Laboratory staff wipe the sloping control panel of a pipettor with 70% ethanol. The joint between panel and housing must keep drips and wiping liquid away from the circuit board behind it.

- Housing: a recess 128.6 x 132.6 mm with 8.3 mm corner radii. A flat ledge 1.9 mm wide runs all round inside its edge.
- Panel: aluminium, 2 mm thick, 128 x 132 mm, centred in the recess.
- Four corner lands stop the panel 1.0 mm above the ledge. Its screws are 112 and 116 mm apart, and it must not bow between them.
- The seal must stay on the ledge and take up small errors in a moulded part.
- The panel comes off for service.
- 4 to 40 °C; 200 a year.

The lands fix the gap at 1.0 mm, so the gasket's thickness alone sets how hard it is squeezed. I take 1.5 mm foam, which is pressed down by a third. That leaves something in hand where the moulded ledge is slightly low.

The foam is closed-cell, because open cells would soak up ethanol and carry it inside. It is also soft, so it hardly pushes on the panel between screws more than 110 mm apart. Solid rubber squeezed as far would push much harder.

The ring follows the ledge: 128.6 x 132.6 mm outside and 1.9 mm wide all round. The panel's edge lies 0.3 mm inside the recess, so 1.6 mm of that width is pressed. The recess wall keeps the ring from creeping outward. Nothing stops it on the inside, and a ring this thin and soft would sag off the sloping ledge while the panel is off. So the foam is bought with a self-adhesive back and stuck to the ledge, not to the panel, which still lifts off for service.

It is cut in one piece, so there is no joint to leak. A laser does this from sheet, and 200 a year do not need a cutting die.

The model, in build123d:

```python
"""Panel gasket."""

from build123d import *

HEAD_W = 132
HOUSING_H = 136
HOUSING_R = 10
SIDE_WALL = 3.6
RIM = 1.7
GASKET_T = 1.5


def face_outline(inset):
    with BuildSketch() as outline:
        RectangleRounded(HEAD_W - 2 * inset, HOUSING_H - 2 * inset, HOUSING_R - inset)
    return outline.sketch


def gasket_outline():
    with BuildSketch() as outline:
        add(face_outline(RIM))
        add(face_outline(SIDE_WALL), mode=Mode.SUBTRACT)
    return outline.sketch


with BuildPart() as gasket:
    extrude(gasket_outline(), GASKET_T)

result = gasket.part
```
